- A fixed contact on the rear of an indoor robot; a sprung pin in the charging dock presses on it several times a day.
- Carries 6 A at 25.5 V.
- The pin may land up to 6 mm off centre in any direction, and may slide on from the side.
- Seat: a 2.5 mm plastic wall with a 5.3 mm hole. Behind it come a thin M5 nut (2.5 mm), a ring terminal (0.75 mm) and a full M5 nut (4.7 mm).
- An 8 mm receiver sits 24 mm away, centre to centre, and must stay uncovered.
- 4,000 a year.

A round head with its own stud makes one turned piece that conducts from face to terminal without a joint. C360 brass cuts cleanly and carries 6 A easily through an M5 core; nickel plating keeps the face from tarnishing between charges.

The pin's 6 mm scatter needs a flat of at least 12 mm. I make the head 20 mm across and round its edge by 3 mm, so a 14 mm flat remains and a pin that arrives from the side rides up instead of catching. Ten millimetres stay free to the receiver. The head is 5 mm high.

Wall, nuts and terminal add up to 10.45 mm, so the stud is 12 mm long. A 2 mm relief behind the thread lets the head seat flat on the plastic.

CAD program (FreeCAD, mm):

```python
"""Charging contact."""

import math

import FreeCAD as App
import Part
from FreeCAD import Vector

CONTACT_D = 20
CONTACT_H = 5
CONTACT_R = 3
CONTACT_STUD = 12

RELIEF = 2  # behind each turned thread


def stud(d, length, pitch):
    """The profile of a threaded stud under z = 0, from the axis to the shoulder."""
    root, lead = d / 2 - 0.7 * pitch, 0.7 * pitch
    return [(0, -length), (root, -length), (d / 2, lead - length), (d / 2, -RELIEF), (root, -RELIEF), (root, 0)]


r = CONTACT_D / 2
points = [
    (r - CONTACT_R, CONTACT_H),
    (0, CONTACT_H),
    *stud(5, CONTACT_STUD, 0.8),
    (r, 0),
    (r, CONTACT_H - CONTACT_R),
]
lines = Part.makePolygon([Vector(x, 0, z) for x, z in points])
bend = CONTACT_R * (1 - math.sqrt(0.5))
corner = Part.Arc(
    Vector(r, 0, CONTACT_H - CONTACT_R),
    Vector(r - bend, 0, CONTACT_H - bend),
    Vector(r - CONTACT_R, 0, CONTACT_H),
).toShape()
profile = Part.Face(Part.Wire(lines.Edges + [corner]))
contact = profile.revolve(Vector(0, 0, 0), Vector(0, 0, 1), 360)

result = contact
Part.show(result)
```
